A robot's shoulder joint rides up and down in front of its column. This carriage holds it. Datum: shoulder axis x = y = 0, underside z = 0, y toward the column.

- Joint, from below: 54 mm pilot, eight M3 screws on 64 mm. Its 71 mm motor housing above, with the encoder's screws on top, reaches z = 56.3.
- Column slot: 64 mm wide, from y = 60 back.
- A fixed cover strip, 40 mm wide, passes vertically at y = 56 to 60.3.
- Ball nut, from below: 24 mm body at y = 138, four M4 on 32 mm.
- Guide plate at y = 166: four M5 at x = ±23, z = 12 and 48.
- Leads of 2 to 4 mm run from the column's right side to the joint. Their chain is held by an M3 screw on top at (27, 124).
- A separate lid closes the joint, held by three M3 screws on top at (-40, 40), (40, 44) and (0, -43).
- At each end of the travel a fixed rubber buffer, 20 mm wide, stops the carriage at (0, 85): one on its top, one on its underside.
- The arm hangs on with 6.5 kg and 23 N m.
- 120 a year.

Joint, nut and guide must keep their places to each other, so one block of 6061-T6 carries all three. It is milled from plate in three set-ups and anodised. At 120 a year a casting tool would still leave all these seats to machine.

The block is 60 mm high, which clears the encoder's screws by 3.7 mm. A round nose of 48 mm radius has a 76 mm cavity, a 10 mm wall and a 4 mm floor with the joint's pilot bore.

Behind it the body narrows to 62 mm, 1 mm clear of the slot at each side. A 42 x 20 mm window lets the cover strip through and leaves a 10 mm cheek on either side. A groove in the right cheek takes the leads.

The weakest section is the cable pocket behind the slot, which leaves a 20 mm floor and one 7 mm wall. There the bending is about 30 N m / 6.4 cm³ = 5 MPa, so stiffness governs, not strength.

The model, in CadQuery:

```python
"""Carriage."""

import cadquery as cq

PITCH = {3: 0.5, 4: 0.7, 5: 0.8, 6: 1, 8: 1.25, 12: 1}  # M12 with a fine thread
CLEAR = {3: 3.4, 4: 4.5, 5: 5.5, 6: 6.6, 8: 9}
LEAD_IN = 0.5
SIDES = (-1, 1)
MINI_15 = dict(w=15, h=10, pitch=40, top=16, block=(32, 42), holes=(25, 20))  # miniature rail 15
COLUMN_Y = -80
COLUMN = (124, 140)
COLUMN_BACK = 10
SCREW_Y = 8
BACK_PLATE = (60, 8, -6, 71)
BACK_PLATE_SCREWS = [(s * 23, z) for s in SIDES for z in (12, 48)]
BALL_NUT = (24, 40)
BALL_NUT_CIRCLE = 32
LOOP_X = 43
LOOP_Y = (30, -6)
CHAIN_LUG = 16
WALL_Y = COLUMN[1] / 2 - COLUMN_BACK
SHOULDER_Y = -210
LINK_H = 63
LID = 3
LINK_FLOOR = 4
NOSE_R = 48
NOSE_L = 54
STRIP_WINDOW = (42, 50, 70)
CHEEK_X = 31
CARRIAGE_LID_SCREWS = [(-40, 40), (40, 44), (0, -43)]
GEAR_D = 54
GEAR_CIRCLE = 64


def oblong(x0, x1, y0, y1, r, z0, z1):
    """A block with rounded upright edges."""
    return (
        cq.Workplane("XY", origin=(x0, y0, z0))
        .box(x1 - x0, y1 - y0, z1 - z0, centered=False)
        .edges("|Z")
        .fillet(r)
    )


def round_corners(body, x, y, r):
    """Rounds the upright edges at (x, y) and (-x, y)."""
    return (
        body.edges("|Z")
        .filter(lambda e: abs(abs(e.Center().x) - x) < 0.01 and abs(e.Center().y - y) < 0.01)
        .fillet(r)
    )


def tap(body, spots, size, depth, way=1):
    """Blind threads, drilled three pitches deeper."""
    thread = spots.circle(size / 2).extrude(way * depth)
    core = spots.circle((size - PITCH[size]) / 2).extrude(way * (depth + 3 * PITCH[size]))
    return body.cut(thread).cut(core)


def bore(body, x, y, d, depth, lead=LEAD_IN):
    """A seat in the underside with its lead-in."""
    seat = cq.Workplane("XY", origin=(x, y, 0)).circle(d / 2).extrude(depth)
    cone = cq.Solid.makeCone(d / 2 + lead, d / 2, lead, pnt=cq.Vector(x, y, 0))
    return body.cut(seat).cut(cq.Workplane(obj=cone))


CARRIAGE_SCREW_Y = COLUMN_Y + SCREW_Y - SHOULDER_Y
CARRIAGE_BACK = COLUMN_Y + WALL_Y - MINI_15["top"] - BACK_PLATE[1] - SHOULDER_Y
CARRIAGE_CABLE_X = (STRIP_WINDOW[0] / 2 + CHEEK_X) / 2

top = LINK_H - LID
carriage = (
    cq.Workplane("XY")
    .moveTo(-NOSE_R, 0)
    .threePointArc((0, -NOSE_R), (NOSE_R, 0))
    .lineTo(NOSE_R, NOSE_L)
    .lineTo(CHEEK_X, NOSE_L)
    .lineTo(CHEEK_X, CARRIAGE_BACK)
    .lineTo(-CHEEK_X, CARRIAGE_BACK)
    .lineTo(-CHEEK_X, NOSE_L)
    .lineTo(-NOSE_R, NOSE_L)
    .close()
    .extrude(top)
)
carriage = round_corners(carriage, NOSE_R, NOSE_L, 6)
carriage = round_corners(carriage, CHEEK_X, NOSE_L, 5.2)
carriage = round_corners(carriage, CHEEK_X, CARRIAGE_BACK, 2)

w, y0, y1 = STRIP_WINDOW
carriage = carriage.cut(oblong(-w / 2, w / 2, y0, y1, 5.2, 0, top))
carriage = carriage.cut(cq.Workplane("XY", origin=(0, 0, LINK_FLOOR)).circle(NOSE_R - 10).extrude(top - LINK_FLOOR))

# The bore and bolt circle for the joint in the carriage's floor
carriage = bore(carriage, 0, 0, GEAR_D + 0.02, LINK_FLOOR)
carriage = carriage.cut(
    cq.Workplane("XY").polarArray(GEAR_CIRCLE / 2, 0, 360, 8).circle(CLEAR[3] / 2).extrude(LINK_FLOOR)
)

carriage = carriage.cut(
    oblong(CARRIAGE_CABLE_X - 3.2, CARRIAGE_CABLE_X + 3.2, 15, 112, 3.15, top - 8, top)
)  # cable way
carriage = carriage.cut(oblong(-24, CHEEK_X + 10, 97, 119, 5.2, 20, top))

carriage = bore(carriage, 0, CARRIAGE_SCREW_Y, BALL_NUT[0] + 0.04, top)
nut_screws = cq.Workplane("XY", origin=(0, CARRIAGE_SCREW_Y, 0)).polarArray(BALL_NUT_CIRCLE / 2, 45, 360, 4)
carriage = tap(carriage, nut_screws, 4, 9)

back_screws = cq.Workplane("XZ", origin=(0, CARRIAGE_BACK, 0)).pushPoints(BACK_PLATE_SCREWS)
carriage = tap(carriage, back_screws, 5, 10)

lid_screws = cq.Workplane("XY", origin=(0, 0, top)).pushPoints(
    [*CARRIAGE_LID_SCREWS, (LOOP_X - CHAIN_LUG, COLUMN_Y + LOOP_Y[1] - SHOULDER_Y)]
)
carriage = tap(carriage, lid_screws, 3, 7, way=-1)

result = carriage
```
